- Cross member at the top and the bottom of a small glazed door, joining its two stiles. Two per door, 40 a year.
- Datum: the door's upright centre line, and its front face. The door is 298 × 597 mm and 21 mm thick.
- The stiles are 38 mm wide. A rebate takes 8 mm off their inner edge, from 7 mm behind the front face to the back.
- Their mortises are open at the stile's end, 7 to 14 mm behind the front face and 30 mm long before a round end. The floors are 140 mm from the centre line.
- The pane, 235 × 534 × 4 mm, lies against a lip behind the front face. The opening that shows is 222 × 521 mm.
- A bead 8 mm wide and 10 mm thick goes behind the pane. Its nails enter the rail 56 mm each side of centre, 5 mm from the back face.
- The door weighs 25 N and hangs by one stile.

The corners must keep a 25 N door square, so they need long-grain glue faces. I use a tenon in maple, cut on a router from planed stock of 38 × 21 mm.

The rail is 279 mm long. Its tenons are 6.8 mm thick and 30 mm wide, with 0.2 mm of room for glue in the mortise and 0.5 mm at its floor.

The stile's rebate makes the shoulders unequal. The front ones are 222 mm apart and meet the stiles' lips. The back ones are 238 mm apart, so the rail fills the rebate and leaves no hole at the corner. The tenon is 28.5 mm long from the front shoulder and 20.5 mm from the back one.

The rail's own rebate is 8 mm wide and 14 mm deep: 4 mm for the pane and 10 mm for the bead. Two 1 mm pilots, 9 mm deep, guide the nails.

The model, in FreeCAD:

```python
"""Door rail. Tenons with a long and a short shoulder, to fill the stiles' rebate.

The rail is drawn upright: z runs along it from the door's centre line, y runs back from the door's front face,
and x runs from the rail's outer edge towards the pane.
"""

import math
import FreeCAD as App
import Part
from FreeCAD import Vector

T = 18  # case panels, tops and shelves
STEP_W = 330
GAP = 2  # round the fronts and the door
FIT = 0.2
BEAD_T = 5
DOOR_T, FRAME = 21, 38
DOOR_BAY_W = STEP_W - T
DOOR_W = DOOR_BAY_W - 2 * (BEAD_T + GAP)
SIGHT_W = DOOR_W - 2 * FRAME
TENON_T, TENON_L = DOOR_T / 3, 21
REBATE = 8
GLASS_T = 4
GLAZING_T = DOOR_T - TENON_T - GLASS_T
SHORT_GLAZING = SIGHT_W
GLAZING_NAIL_PITCH, NAIL_PILOT_D, NAIL_PILOT = 150, 1, 9


def spread(start, end, pitch):
    count = math.ceil((end - start) / pitch)
    return [round(start + (k + 0.5) * (end - start) / count) for k in range(count)]


def frame_nails(length):
    return [(DOOR_T - GLAZING_T / 2, z) for z in spread(-length / 2, length / 2, GLAZING_NAIL_PITCH)]


RAIL_END = SIGHT_W / 2 + REBATE + TENON_L - 0.5
CHEEK = TENON_T + FIT / 2

# the rebated bar
profile = Part.makePolygon([
    Vector(x, y, -RAIL_END)
    for x, y in (
        (0, 0),
        (FRAME, 0),
        (FRAME, TENON_T),
        (FRAME - REBATE, TENON_T),
        (FRAME - REBATE, DOOR_T),
        (0, DOOR_T),
        (0, 0),
    )
])
bar = Part.Face(profile).extrude(Vector(0, 0, 2 * RAIL_END))

# the tenons' cheeks
for y, shoulder in ((0, SIGHT_W / 2), (DOOR_T - CHEEK, SIGHT_W / 2 + REBATE)):
    for z in (shoulder, -RAIL_END):
        bar = bar.cut(Part.makeBox(FRAME, CHEEK, RAIL_END - shoulder, Vector(0, y, z)))

# nail pilots in the rebate
for y, z in frame_nails(SHORT_GLAZING):
    bar = bar.cut(Part.makeCylinder(NAIL_PILOT_D / 2, NAIL_PILOT, Vector(FRAME - REBATE, y, z), Vector(-1, 0, 0)))

result = bar.removeSplitter()
Part.show(result)
```
